The gimbal's circuit board lies open on a plate under the aircraft, where hands and loose leads brush past it. I want a cover over the motor drivers on its front half.

Datum: the board's centre, on the plate's surface, y to the tail. The board is 32 x 68 mm, and its top is 4.6 mm above the plate, with screw heads to 6 mm. Sockets on one long edge have their middles at y 5.5, 14 and 22.5 and must stay free. The drivers get warm and need moving air.

Two M2.5 screws hold the cover, at (±30.5, -5). Rubber lips 11.5 mm across stand at (±40, -22). Only knocks load it. Build rate: 150 a year.

A hat section does this with one strip of sheet: two feet, two sloping sides and a flat top, open at both ends so that air passes over the drivers. It is laser-cut and bent four times, with no tool of its own. I use 5052 because it takes a 2 mm inside bend in 1.5 mm sheet without cracking.

The strip is 34 mm long, from y -33 to +1, so it ends 4.5 mm before the middle of the first socket. The top is 15 mm high outside, which leaves 8.9 mm over the board. The sides lean inward, and at the board's height they still clear its edges by nearly 4 mm.

The feet reach x ±34, just inside the rubber lips at 34.2. Each is 10 mm wide, enough for a screw head beside the bend. The two 2.7 mm holes lie 11 mm behind the strip's middle, where the plate's screws are.

CAD program (FreeCAD, mm):

```python
"""Board guard. The origin is the strip's middle, on the plate's surface, 16 mm ahead of the board's centre; y runs to the tail."""

import math
import FreeCAD as App
import Part
from FreeCAD import Vector

M25_HOLE = 2.7
GUARD_T = 1.5
GUARD_TOP = 14
GUARD_BASE = 24
GUARD_FOOT = 34
GUARD_H = 15
GUARD_BEND = 2
GUARD_L = 34
GUARD_HOLE = 30.5
GUARD_SCREW_Y = 11
GUARD_SLANT = math.atan2(GUARD_H - GUARD_T, GUARD_BASE - GUARD_TOP)


def whole(half):
    """The corners of a right half, and their mirror images."""
    return [*half, *[(-x, z) for x, z in reversed(half)]]


shift = GUARD_T * math.tan(GUARD_SLANT / 2)
top = [(GUARD_FOOT, GUARD_T), (GUARD_BASE, GUARD_T), (GUARD_TOP, GUARD_H)]
under = [(GUARD_FOOT, 0), (GUARD_BASE - shift, 0), (GUARD_TOP - shift, GUARD_H - GUARD_T)]

points = [Vector(x, -GUARD_L / 2, z) for x, z in [*whole(top), *reversed(whole(under))]]
section = Part.Face(Part.makePolygon(points + points[:1]))
guard = section.extrude(Vector(0, GUARD_L, 0))

for corners, radius in (((top[1], under[2]), GUARD_BEND), ((top[2], under[1]), GUARD_BEND + GUARD_T)):
    middles = [Vector(x, 0, z) for x, z in whole(corners)]
    bends = [e for e in guard.Edges if any(e.CenterOfMass.distanceToPoint(m) < 0.001 for m in middles)]
    guard = guard.makeFillet(radius, bends)

for x in (-GUARD_HOLE, GUARD_HOLE):
    guard = guard.cut(Part.makeCylinder(M25_HOLE / 2, GUARD_T + 2, Vector(x, GUARD_SCREW_Y, -1)))

result = guard
Part.show(result)
```
